- On a thumb exoskeleton, the servo's outboard side and the lead that passes round its end need a shield.
- Datum: the linkage's first pivot; z along the servo's shaft, y outboard.
- Servo: x 4 to 39, y -21 to -5, ending at z 37.2.
- A sleeve round its lower part has its outboard face at y 0, ends at x 40.8 and stops at z 26.2. It offers M2 threads at x 12 and 30, z 23.
- The lead, three 1.2 mm wires, leaves the servo's end face at (25.7, -13). It runs over that face to x 42.5, then down past the servo's end. Over the face it lies in a 4 mm spiral wrap, from x 24.7 to 37.
- It may be bumped against the piano, and may fall 750 mm. 10 a year.

The lead is most exposed where it bends over the servo's edge, so that is where I put the most cover. The guard is one PA12 print from z 19 to 41.5, about 4 mm above the servo.

Its outboard wall is 2 mm thick and lies flat on the sleeve, where two M2 screws hold it. At the servo's end the guard widens round a channel for the three wires. The channel has a roof of 1.4 mm and an outer wall of about 1.2 mm, and it is open below so that the wires can leave.

Over the servo's face the guard covers only the outboard strip. So the lead has no roof for the 13 mm from its mouth to the servo's edge; only the spiral wrap guards it there, and that stops 2 mm short of the edge. Those 2 mm are bare, so the wrap must be wound on until it meets the guard's roof. A full cap would add weight without protecting the bend any better. A pocket in that strip leaves a 1.4 mm roof there too. The corner at the wires' end has a 9 mm radius and the top edge 1.2 mm, so it slides off what it bumps into.

CAD program (CadQuery, mm):

```python
"""Thumb guard. Shields the thumb's servo, and roofs its lead from the servo's edge on."""

import math
import cadquery as cq

M2_CLEAR = 2.4
FIT = 0.2
SERVO_LEVEL = 12.2
SERVO_DEPTH = 25
SERVO_LENGTH = 35
SERVO_WIDTH = 16
SERVO_NOSE = 8
SERVO_END = SERVO_LEVEL + SERVO_DEPTH
BAND_WALL = 1.4
SERVO_ROOM = 0.4  # between the servo's sides and its sleeve
BAND_INNER = SERVO_WIDTH / 2 + SERVO_ROOM
BAND_OUTER = BAND_INNER + BAND_WALL
GUARD_EDGE = 1.2
THUMB_SHAFT = (31, -13)
SERVO_SLEEVE_TO = 26.2
THUMB_BOSS_Y, THUMB_GUARD_SCREWS, THUMB_GUARD_SCREW_Z = 0, (12, 30), 23
THUMB_GUARD_TOP = 41.5
THUMB_GUARD_FROM = 19
THUMB_GUARD_WALL = 2
THUMB_CHANNEL = [(38, -14.8, 1), (43.8, -14.8, 1), (41.5, -7, 3.2), (40, -1, 1), (38, -1, 1)]  # in the guard's end, for the lead
THUMB_GUARD_POCKET = ((9, 37), (-7, 0))
THUMB_GUARD = [(6, -7, 2), (35, -13, -4), (41.2, -15, 2), (44, -15, 2), (37, -7, 9), (7, -1, 3)]  # its plan: x, y, radius


def polar(radius, angle):
    return cq.Vector(radius * math.cos(math.radians(angle)), radius * math.sin(math.radians(angle)))


def heading(v):
    return math.degrees(math.atan2(v.y, v.x))


def belt(wheels):
    """The straight runs (start, end, heading) of a line round wheels (x, y, r); it turns left round a positive r."""
    runs = []
    for (x1, y1, r1), (x2, y2, r2) in zip(wheels, wheels[1:] + wheels[:1]):
        span = cq.Vector(x2 - x1, y2 - y1)
        way = heading(span) + math.degrees(math.asin((r1 - r2) / span.Length))
        runs.append((cq.Vector(x1, y1) + polar(r1, way - 90), cq.Vector(x2, y2) + polar(r2, way - 90), way))
    return runs


def wrap(r, before, after):
    """The angle through which a belt turns on a wheel."""
    return (after - before) % 360 if r > 0 else -((before - after) % 360)


def outline(wheels):
    """A closed wire of arcs on the wheels and the tangents between them, at the guard's foot."""
    runs = belt(wheels)
    first = runs[-1][1]
    wire = cq.Workplane("XY", origin=(0, 0, THUMB_GUARD_FROM)).moveTo(first.x, first.y)
    for (x, y, r), (_, _, before), (start, stop, after) in zip(wheels, runs[-1:] + runs, runs):
        middle = cq.Vector(x, y) + polar(r, before + wrap(r, before, after) / 2 - 90)
        wire = wire.threePointArc(middle, start).lineTo(stop.x, stop.y)
    return wire.close()


def slab(xs, ys, zs):
    """A box between limits."""
    size = [abs(b - a) for a, b in (xs, ys, zs)]
    return cq.Workplane("XY", origin=(min(xs), min(ys), min(zs))).box(*size, centered=False)


THUMB_SERVO_X = (THUMB_SHAFT[0] + SERVO_NOSE - SERVO_LENGTH, THUMB_SHAFT[0] + SERVO_NOSE)

x1, y, outer = THUMB_SERVO_X[1], THUMB_SHAFT[1], THUMB_BOSS_Y + THUMB_GUARD_WALL

screw_holes = (
    cq.Workplane("XZ", origin=(0, outer, THUMB_GUARD_SCREW_Z))
    .pushPoints([(x, 0) for x in THUMB_GUARD_SCREWS])
    .circle(M2_CLEAR / 2)
    .extrude(THUMB_GUARD_WALL)
)

guard = (
    outline(THUMB_GUARD)
    .extrude(THUMB_GUARD_TOP - THUMB_GUARD_FROM)
    .faces(">Z")
    .edges()
    .fillet(GUARD_EDGE)
    .cut(slab((0, x1 + SERVO_ROOM + BAND_WALL + FIT), (y - BAND_OUTER, THUMB_BOSS_Y), (THUMB_GUARD_FROM, SERVO_SLEEVE_TO + FIT)))
    .cut(slab((0, x1 + SERVO_ROOM), (y - BAND_OUTER, THUMB_BOSS_Y), (THUMB_GUARD_FROM, SERVO_END + SERVO_ROOM)))
    .cut(slab(*THUMB_GUARD_POCKET, (SERVO_END, THUMB_GUARD_TOP - BAND_WALL)))
    .cut(outline(THUMB_CHANNEL).extrude(THUMB_GUARD_TOP - BAND_WALL - THUMB_GUARD_FROM))
    .cut(screw_holes)
)

result = guard
```
